- What it does: joins the two halves of a cabinet door's hinge. Three to a cabinet, 24,000 a year.
- The stack it passes through is 48 mm long: an arm, a 16 mm knuckle and another arm, all die-cast. The holes are 6.2 mm at their narrowest, in the middle of the knuckle and at the inner end of each arm, and 6.6 mm at the outer ends. The knuckle has 1.6 mm of end play between the arms.
- It goes in from above with the door open, and must come out again on site so that the door can be rehung.
- It must not drop out or work upwards as the door swings through 120 degrees.
- At most 5 mm may stand out at either end.
- The worst load is about 1,930 N across the pin, when someone forces the open door against its stop.
- It lives outdoors, outside the cabinet's seal, and is never greased.

Rain reaches this pin and nobody services it, so it is stainless steel 304. At 6 mm it has 0.2 mm of play in the holes. In double shear, 1,930 N over 2 x 28.3 mm² is only 34 MPa.

Bending decides. The knuckle bears on the pin at its middle and the arms bear at their inner ends, 17.6 mm apart, so the moment is 1,930 x 17.6 / 4 = 8,490 N mm. Over a section modulus of 21.2 mm³ that is 400 MPa, and soft 304 yields at about 210 MPa. The wire must therefore be drawn to a proof stress of at least 450 MPa, as for A2-70 screws.

An 8 mm head, 2 mm high, covers the 6.6 mm mouth of the upper hole and carries the pin's weight. Such a small head forms in one blow, so the pin is cold headed from wire with little waste.

The lower end steps down to a 5 mm tail with a chamfer, which finds its way through the knuckle and the second arm. A groove, 4 mm in diameter and 0.75 mm wide, is rolled into the tail for a standard DIN 6799 clip. It starts 0.2 mm below the stack, so the clip holds the pin without pinching the hinge. The clip pulls off with pliers when the door is rehung.

CAD program (build123d, mm):

```python
"""Hinge pin."""

from build123d import *

PLAY = 0.2
LEAF_LENGTH = 48
HINGE_PIN, HINGE_HEAD, PIN_TAIL = 6, (8, 2), (5, 2.5)
CLIP_GROOVE = 4
CLIP_THICK = 0.7
PIN_OUTLINE = [(PIN_TAIL[0] / 2 - 0.5, -LEAF_LENGTH - PIN_TAIL[1]), (PIN_TAIL[0] / 2, 0.5 - LEAF_LENGTH - PIN_TAIL[1]), (PIN_TAIL[0] / 2, 0.5 - LEAF_LENGTH),
               (HINGE_PIN / 2, 1.5 - LEAF_LENGTH), (HINGE_PIN / 2, 0), (HINGE_HEAD[0] / 2, 0), (HINGE_HEAD[0] / 2, HINGE_HEAD[1] - 0.5), (HINGE_HEAD[0] / 2 - 0.5, HINGE_HEAD[1])]


def turned(*profile):
    """A solid about z, from its outline (radius, z)."""
    with BuildPart() as solid:
        with BuildSketch(Plane.XZ):
            Polygon((0, profile[0][1]), *profile, (0, profile[-1][1]), align=None)
        revolve(axis=Axis.Z)
    return solid.part


with BuildPart() as pin:
    add(turned(*PIN_OUTLINE))
    with BuildSketch(Plane.XY.offset(-LEAF_LENGTH - PLAY)):  # groove for a DIN 6799 clip
        Circle(HINGE_PIN)
        Circle(CLIP_GROOVE / 2, mode=Mode.SUBTRACT)
    extrude(amount=-CLIP_THICK - 0.05, mode=Mode.SUBTRACT)

result = pin.part
```
